- Closes the opening in the back of a robot hand's hollow palm, so that the wiring can be seen and reached.
- Datum: wrist face z = 0, z toward the fingers, y toward the back.
- The palm's skin runs straight between two ovals. At z = 22 it is 62 wide, its back crowned at y = 26 with radius 37 and corners of 22. At z = 88 it is 83 wide about x = 1, crowned at y = 19 with radius 350 and corners of 6.
- The seat runs from z = 22 to 88, its floor 1.0 mm below the skin. Its side edges cross the skin near x = ±27.8 at z = 22, and near x = -36.7 and 38.7 at z = 88. They are cut at 45 degrees.
- The ledge is 2.5 mm wide all round. A fingernail recess lies under one edge.
- It may stand up to 0.5 mm above the skin.
- Load: a thumb pressing with 50 N.
- It comes off for service and goes back on.
- Ten a year.

The wiring must stay visible, so this is clear resin. At ten a year printing beats a forming tool, especially as the curve changes from strongly round at the wrist to almost flat at the fingers.

I offset the palm's own surface, so the pane follows the skin everywhere. It is 1.2 mm thick. With 0.1 mm of peelable tape on a floor 1.0 mm deep, it stands 0.3 mm proud. Tape on the ledge lets it come off without screws, and the recess in the palm gives a nail its start.

All edges are drawn in by 0.3 mm for play. The sides keep the seat's 45 degree cut. It is printed upright, so that supports mark only the edge at the wrist and not the clear faces. Layer lines still haze both faces, so these are wet-sanded smooth and given a thin coat of clear lacquer. The 50 N press on so thin a pane is to be tested on the first print.

The model, in build123d:

```python
"""Window. The back of the palm, in clear resin."""

import functools
import math
from build123d import *

COLLAR = (31, -26, 26, 22, 37, 22, 37)
BAND = (41.5, -12, 13, 6, 350, 2.5, 1500)
BAND_X, BAND_Y = 1, 6
COLLAR_Z, BAND_Z = 22, 88
WINDOW_EDGES = ((28.5, 13), (37.5, 10.5))  # x and y of a point on the seat's side flank, close to the skin, in the collar's and the band's oval
WINDOW_T, WINDOW_PROUD = 1.2, 0.3
WINDOW_PLAY = 0.3


def oval(sizes, grow=0):
    """A crowned back and palm side, four corner arcs and two short flanks."""
    half, low, high, back_r, back_crown, palm_r, palm_crown = sizes
    marks = []
    for y, r, crown, way in ((high, back_r, back_crown, 1), (low, palm_r, palm_crown, -1)):
        turn, centre = math.asin((half - r) / (crown - r)), y - way * crown
        marks += [(0, y + way * grow), ((crown + grow) * math.sin(turn), centre + way * (crown + grow) * math.cos(turn)),
                  (half + grow, centre + way * (crown - r) * math.cos(turn))]
    back, back_corner, upper, palm, palm_corner, lower = marks
    left = lambda point: (-point[0], point[1])
    with BuildSketch() as section:
        with BuildLine():
            ThreePointArc(back_corner, back, left(back_corner))
            RadiusArc(left(back_corner), left(upper), -back_r - grow)
            Line(left(upper), left(lower))
            RadiusArc(left(lower), left(palm_corner), -palm_r - grow)
            ThreePointArc(left(palm_corner), palm, palm_corner)
            RadiusArc(palm_corner, lower, -palm_r - grow)
            Line(lower, upper)
            RadiusArc(upper, back_corner, -back_r - grow)
        make_face()
    return section.sketch


AT_COLLAR, AT_BAND = Pos(0, 0, COLLAR_Z), Pos(BAND_X, BAND_Y, BAND_Z)


@functools.cache
def palm_body(grow):
    """The palm from the collar to the finger band."""
    with BuildPart() as body:
        loft([AT_COLLAR * oval(COLLAR, grow), AT_BAND * oval(BAND, grow)], ruled=True)
    return body.part


def window_room(inset):
    """A wedge over the back of the palm, whose flanks cross the wall at the window's side edges."""
    sections = []
    for place, (x, y) in zip((AT_COLLAR, AT_BAND), WINDOW_EDGES):
        x -= inset * math.sqrt(2)
        with BuildSketch() as section:
            Polygon((x - 8, y - 8), (x + 20, y + 20), (-x - 20, y + 20), (8 - x, y - 8), align=None)
        sections.append(place * section.sketch)
    with BuildPart() as room:
        loft(sections, ruled=True)
        if inset:
            split(bisect_by=Plane.XY.offset(COLLAR_Z + inset), keep=Keep.TOP)
            split(bisect_by=Plane.XY.offset(BAND_Z - inset), keep=Keep.BOTTOM)
    return room.part


with BuildPart() as window:
    add(palm_body(WINDOW_PROUD))
    add(window_room(WINDOW_PLAY), mode=Mode.INTERSECT)
    add(palm_body(WINDOW_PROUD - WINDOW_T), mode=Mode.SUBTRACT)

result = window.part
```
